Two wheel motors of a patrol robot are carried by one upright cross plate in its base frame. Their axes lie 105 mm either side of the centre plane and 75 above the floor; each has a 40 mm pilot 3 long and four M5 threads on a 52 circle, weighs about 2.1 kg, reacts with up to 16 N m, and is turned 70 degrees outward from upright so that its brake release can be reached. The plate fits between side ribs with inner faces 187 either side, under a base plate whose underside is at 152, with a pan closing the greased gear space below it at 31, and a lengthwise rib 3 thick meets it in the middle; three are needed a year.

This plate holds the motors and also closes one end of the gear space, so it stays solid apart from holes that the motors, their screws or a rib's tabs fill. I laser cut it from 3 mm S235, which welds to the other ribs and takes powder coat afterwards. Three millimetres also match the length of the motor's pilot.

At 16 N m each of the four screws, 26 mm from the axis, takes about 154 N. On 3 mm of steel an M5 screw then presses with 10 MPa, so the screws ask for nothing thicker.

The pilot holes are 40.2 mm. After welding they also locate the jig for reaming the axle bearings' dowel holes, which ties gears and motors to one reference. I have them plugged for the powder coat: at 0.06 to 0.1 mm a side it would take 0.12 to 0.2 mm off the bore, which is most or all of the pilot's play. Their bare edges get a film of grease as the motors go in. The screw holes are turned with the motors and mirrored left to right.

Two tabs, 20 mm long, at each end enter the side ribs, and two slots in the middle take the lengthwise rib's tabs. The frame places itself for welding without a large fixture.

The part in CadQuery (millimetres):

```python
"""Motor rib, drawn flat: x runs across from the robot's centre plane, y is the height above the floor, and z = 0 is the motors' side."""

import math
import cadquery as cq


def both(*points):
    """Points on the left, and their twins on the right."""
    return [(hand * u, *rest) for hand in (1, -1) for u, *rest in points]


def circle(count, diameter, first=0, u=0, v=0):
    return [(u + diameter / 2 * math.cos(turn), v + diameter / 2 * math.sin(turn)) for k in range(count) for turn in [math.radians(first + 360 * k / count)]]


CLEAR = {3: 3.4, 4: 4.5, 5: 5.5, 6: 6.6, 8: 9, 10: 11}  # ISO 273
RIB = 3
RIB_Z = (31, 152)
RIB_X = 187
TAB_L, TAB_PLAY, TAB_Z = 20, 0.1, (55, 128)  # tabs and slots place the ribs for welding
WHEEL_D = 150
AXLE_Z = WHEEL_D / 2
MOTOR_X, MOTOR_TURN = 105, 70  # each motor is turned so that its brake's release lies outboard
GEARHEAD_BOLTS = 52
GEARHEAD_PILOT = 40


def tabs(points):
    """Tabs that stand out by one thickness from a rib's upright edge."""
    return cq.Workplane("XY").pushPoints(points).rect(2 * RIB, TAB_L).extrude(RIB).edges("|Z").fillet(0.8)


# The two pilot holes are plugged for the powder coat, and stay bare
holes = [(both((MOTOR_X, AXLE_Z)), GEARHEAD_PILOT + 0.2), (both(*circle(4, GEARHEAD_BOLTS, 45 - MOTOR_TURN, MOTOR_X, AXLE_Z)), CLEAR[5])]

result = (
    cq.Workplane("XY")
    .moveTo(0, sum(RIB_Z) / 2)
    .rect(2 * RIB_X, RIB_Z[1] - RIB_Z[0])
    .extrude(RIB)
    .edges("|Z")
    .fillet(2)
    .union(tabs(both(*[(RIB_X, z) for z in TAB_Z])))
    .pushPoints([(0, z) for z in TAB_Z])
    .rect(RIB + 2 * TAB_PLAY, TAB_L + 2 * TAB_PLAY)
    .cutBlind(RIB)
)
for points, diameter in holes:
    result = result.pushPoints(points).circle(diameter / 2).cutBlind(RIB)
```
